- Seals the cover over a belt drive on a robot's elbow. The cover comes off whenever the belt is tensioned or changed.
- Datum: axis of the large pulley; y across, z up.
- Outline of land and cover: a circle of radius 75 at the datum and one of radius 60 at (-112.1, -23.8), joined by tangents.
- The cover's wall is 4.7 mm thick at the land, with posts about 13 mm across at the screws.
- Seven M5 screws: (11.6, -66.0), (62.1, -25.1), (54.2, 39.4), (-4.7, 66.8), (-129.5, 24.1), (-162.0, -34.4), (-108.5, -74.7).
- The gap is 1 mm when tight.
- Spatter and dust outside, belt dust and a trace of grease inside; IP54.
- Needed: 400 a year.

Since the cover is opened for belt service, a sheet gasket beats a sealing paste that must be scraped off and renewed each time. NBR bears the trace of grease. The sheet is 1.2 mm thick and closes to 1 mm.

The outer edge follows the case, so a fitter can see that it lies right. The band is 5 mm wide, just over the cover's wall, and keeps clear of the belt's room. At each screw it grows to an eye 14 mm across with a 5.5 mm hole, which covers the post of the cover.

It is cut on a steel-rule die. The die is cheap enough for 400 pieces a year and cuts outline, opening and holes in one stroke.

The model, in build123d:

```python
"""Belt case gasket, lying flat on z = 0. Its x and y are the brief's y and z."""

import math
from collections import namedtuple
from build123d import *

STOCK = 2.5
LEAD_IN = 0.5  # chamfer at the mouth of a fitted seat
EDGE_BREAK, CHAMFER_TIP = 0.4, 1  # on the cut edges that a hand meets; how far the chamfer mill's point runs below the face
BARREL_R = 75
CASE_R = 60
MOTOR_4_DISTANCE, MOTOR_4_DROP = 114.6, 12  # belt centres; degrees below level
FLOOR = Location()
WAYS = {"+X": (1, 0, 0), "-X": (-1, 0, 0), "+Y": (0, 1, 0), "-Y": (0, -1, 0), "+Z": (0, 0, 1), "-Z": (0, 0, -1)}
CUT = Mode.SUBTRACT


def facing(way, at=(0, 0, 0)):
    """The plane through a point that looks the given way."""
    return Plane(at, x_dir=(0, 1, 0) if "X" in way else (1, 0, 0), z_dir=WAYS[way])


def point(axis, level, at=(0, 0)):
    """A sketch's point at a level along an axis. Sketches across X are (y, z), across Y (x, z), across Z (x, y)."""
    return {"X": (level, *at), "Y": (at[0], level, at[1]), "Z": (*at, level)}[axis[-1]]


def polar(r, angle, centre=(0, 0)):
    return (centre[0] + r * math.cos(math.radians(angle)), centre[1] + r * math.sin(math.radians(angle)))


def disc(r, at=(0, 0)):
    return Face(Wire.make_circle(r, Plane((*at, 0))))


def outline(*corners):
    """A face from its corners (u, v) or (u, v, radius). A negative radius is a chamfer."""
    spots, arcs = [Vector(c[0], c[1]) for c in corners], []
    for k, corner in enumerate(corners):
        here, r = spots[k], corner[2] if len(corner) > 2 else 0
        back, ahead = (spots[k - 1] - here).normalized(), (spots[(k + 1) % len(spots)] - here).normalized()
        half = math.acos(max(-1, back.dot(ahead))) / 2
        reach = r / math.tan(half) if r > 0 else -r
        arcs.append((here + back * reach, here + (back + ahead).normalized() * (r / math.sin(half) - r) if r > 0 else None, here + ahead * reach))
    edges = []
    for (start, middle, end), following in zip(arcs, arcs[1:] + arcs[:1]):
        if middle is not None:
            edges.append(Edge.make_three_point_arc(start, middle, end))
        elif (end - start).length > 1e-6:
            edges.append(Edge.make_line(start, end))
        if (following[0] - end).length > 1e-6:
            edges.append(Edge.make_line(end, following[0]))
    return Face(Wire(edges))


def oblong(u, v, r=0):
    """A rectangle from u[0] to u[1] and v[0] to v[1] with round corners."""
    return outline((u[0], v[0], r), (u[1], v[0], r), (u[1], v[1], r), (u[0], v[1], r))


def plate(size, r=0, at=(0, 0)):
    return oblong((at[0] - size[0] / 2, at[0] + size[0] / 2), (at[1] - size[1] / 2, at[1] + size[1] / 2), r)


def hull(a, ra, b, rb):
    """Two circles and the tangents between them."""
    along = math.degrees(math.atan2(b[1] - a[1], b[0] - a[0]))
    spread = math.degrees(math.acos((ra - rb) / math.dist(a, b)))
    first = [polar(ra, along + t, a) for t in (spread, 180, -spread)]
    second = [polar(rb, along + t, b) for t in (-spread, 0, spread)]
    return Face(Wire([Edge.make_three_point_arc(*first), Edge.make_line(first[2], second[0]), Edge.make_three_point_arc(*second), Edge.make_line(second[2], first[0])]))


def holes_at(d, places):
    return [disc(d / 2, at) for at in places]


def across(axis, level):
    return {"X": Plane.YZ.offset(level), "Y": Plane.XZ.offset(-level), "Z": Plane.XY.offset(level)}[axis]


def round_ends(body, axis, edge):
    for end, r in zip((0, -1), edge):
        if r:
            fillet(body.faces().filter_by(getattr(Axis, axis)).sort_by(getattr(Axis, axis))[end].edges(), r)


def slab(axis, sketch, low, high, edge=(0, 0), to=None):
    """A sketch extruded along an axis from low to high, or lofted to a second one, with its low and its high edge rounded."""
    with BuildPart() as body:
        if to is None:
            extrude(across(axis, low) * sketch, high - low, dir=WAYS["+" + axis])
        else:
            loft([across(axis, low) * sketch, across(axis, high) * to], ruled=True)
        round_ends(body, axis, edge)
    return body.part


def turned(profile, way="+Z", at=(0, 0, 0)):
    """A profile of (radius, height) corners revolved about the way through a point."""
    plane = facing(way, at)
    with BuildPart() as body:
        revolve(Plane(at, x_dir=plane.x_dir, z_dir=-plane.y_dir) * outline(*profile), Axis(at, plane.z_dir))
    return body.part


Face_ = namedtuple("Face_", "name way level size r at depth", defaults=[(0, 0), STOCK + 1])  # a flat, within a rectangle with round corners
Seat = namedtuple("Seat", "name way mouth floor d at fit island", defaults=[[(0, 0)], False, 0])  # round and flat-bottomed; fit: H7, with a lead-in
Holes = namedtuple("Holes", "name way mouth depth d at kind frame sunk", defaults=["drill", FLOOR, False])  # kind: drill, tap, ream or counterbore; frame: of slanted holes; sunk: with a broken mouth
Rim = namedtuple("Rim", "name way level plans skip hole tool tip", defaults=[None, False, 10, CHAMFER_TIP])  # the broken edge of a face, round plans or inside holes; skip: where higher metal stands by; tool: across the chamfer mill
PITCH = {3: 0.5, 4: 0.7, 5: 0.8, 6: 1, 8: 1.25, 10: 1.5, 12: 1.75}
TAP_DRILL = {3: 2.5, 4: 3.3, 5: 4.2, 6: 5, 8: 6.8, 10: 8.5, 12: 10.2}
CLEARANCE = {3: 3.4, 4: 4.5, 5: 5.5, 6: 6.6, 8: 9, 10: 11, 12: 13.5}


def point_angle(holes):
    return 180 if holes.kind == "counterbore" else 140


def drilled(holes):
    """The drill's diameter, and how deep its full diameter goes."""
    if holes.kind == "tap":
        return TAP_DRILL[holes.d], holes.depth + 2 * PITCH[holes.d]
    return (holes.d - 0.2, holes.depth + 1) if holes.kind == "ream" else (holes.d, holes.depth)


def rim_runs(rim):
    """A rim as runs of lines and arcs. The metal lies on their right, as the tool sees it."""
    runs, plane = [], across(rim.way[1], rim.level)
    for plan in rim.plans:
        for wire in Wire.combine((plan.outer_wire() - rim.skip).edges()) if rim.skip else [plan.outer_wire()]:
            run = (plane * wire).order_edges()
            on_the_right = run[0] @ 0.5 + (run[0] % 0.5).cross(Vector(WAYS[rim.way])) * EDGE_BREAK
            runs.append(run if (plane * plan).is_inside(on_the_right) != rim.hole else [edge.reversed() for edge in run[::-1]])
    return runs


def chamfer_along(edge, way, depth):
    """What a chamfer mill of 90 degrees sweeps beside a line or an arc."""
    start, up = edge @ 0, Vector(WAYS[way])
    left = up.cross(edge % 0)
    tip = start + left * (depth - EDGE_BREAK) - up * depth
    section = Face(Wire.make_polygon([tip, *[tip + (up + left * side) * (depth + EDGE_BREAK) for side in (-1, 1)]]))
    if edge.geom_type == GeomType.LINE:
        return Solid.extrude(section, edge @ 1 - start)
    return Solid.revolve(section, round(math.degrees(edge.length / edge.radius), 8), Axis(edge.arc_center, (start - edge.arc_center).cross(edge % 0)))


def cutters(feature):
    """The solids that a machined feature takes away."""
    axis, sign = feature.way[1], int(feature.way[0] + "1")
    if isinstance(feature, Rim):
        return [chamfer_along(edge, feature.way, feature.tip) for run in rim_runs(feature) for edge in run]
    if isinstance(feature, Face_):
        return [slab(axis, plate(feature.size, feature.r, feature.at), *sorted((feature.level, feature.level + sign * feature.depth)))]
    r = feature.d / 2
    if isinstance(feature, Seat):
        depth, inner = abs(feature.mouth - feature.floor), feature.island / 2
        rim = [(r, -LEAD_IN), (r + LEAD_IN, 0)] if feature.fit else [(r, 0)]
        profile = [(inner, -depth), (r, -depth), *rim, (inner, 0)]
    else:
        d, depth = drilled(feature)
        step = [(d / 2, -feature.depth), (r, -feature.depth)] if feature.kind in ("tap", "ream") else []
        rim = [(r, -EDGE_BREAK), (r + EDGE_BREAK, 0)] if feature.sunk else [(r, 0)]
        profile = [(0, -depth - d / 2 / math.tan(math.radians(point_angle(feature) / 2))), (d / 2, -depth), *step, *rim, (0, 0)]
    return [getattr(feature, "frame", FLOOR) * turned(profile, feature.way, point(axis, feature.mouth, at)) for at in feature.at]


def machined(blank, features):
    """Flats first, then seats, holes and the broken edges."""
    with BuildPart() as piece:
        add(blank)
        for kind in (Face_, Seat, Holes, Rim):
            if cuts := [cutter for feature in features if isinstance(feature, kind) for cutter in cutters(feature)]:
                add(cuts, mode=CUT, clean=False)
    return piece.part


MOTOR_4 = polar(MOTOR_4_DISTANCE, 180 + MOTOR_4_DROP)
CASE_SCREWS = [*[polar(BARREL_R - 8, angle) for angle in (-80, -22, 36, 94)], *[polar(CASE_R - 9, 180 + MOTOR_4_DROP + angle, MOTOR_4) for angle in (-82, 0, 82)]]


def case_plan(inset=0):
    return hull((0, 0), BARREL_R - inset, MOTOR_4, CASE_R - inset)


Flat = namedtuple("Flat", "thickness outline cutouts drilled", defaults=[[]])
GASKET_SHEET = 1.2  # squeezed to 1 when the cover is tight


def gasket(outer, inner, screws, boss):
    """A band between two outlines, with an eye round each screw. screws: hole diameter and places."""
    with BuildSketch() as opening:
        add(inner)
        add(holes_at(boss, [at for d, places in screws for at in places]), mode=CUT)
    return Flat(GASKET_SHEET, outer, [max(opening.faces(), key=lambda f: f.area), *[hole for d, places in screws for hole in holes_at(d, places)]])


BELT_CASE_GASKET = gasket(case_plan(), case_plan(5), [(CLEARANCE[5], CASE_SCREWS)], 14)
flat = BELT_CASE_GASKET

with BuildPart() as sheet:
    add(slab("Z", flat.outline, 0, flat.thickness))
    add([slab("Z", cutout, 0, flat.thickness) for cutout in flat.cutouts], mode=CUT)

result = machined(sheet.part, flat.drilled)
```
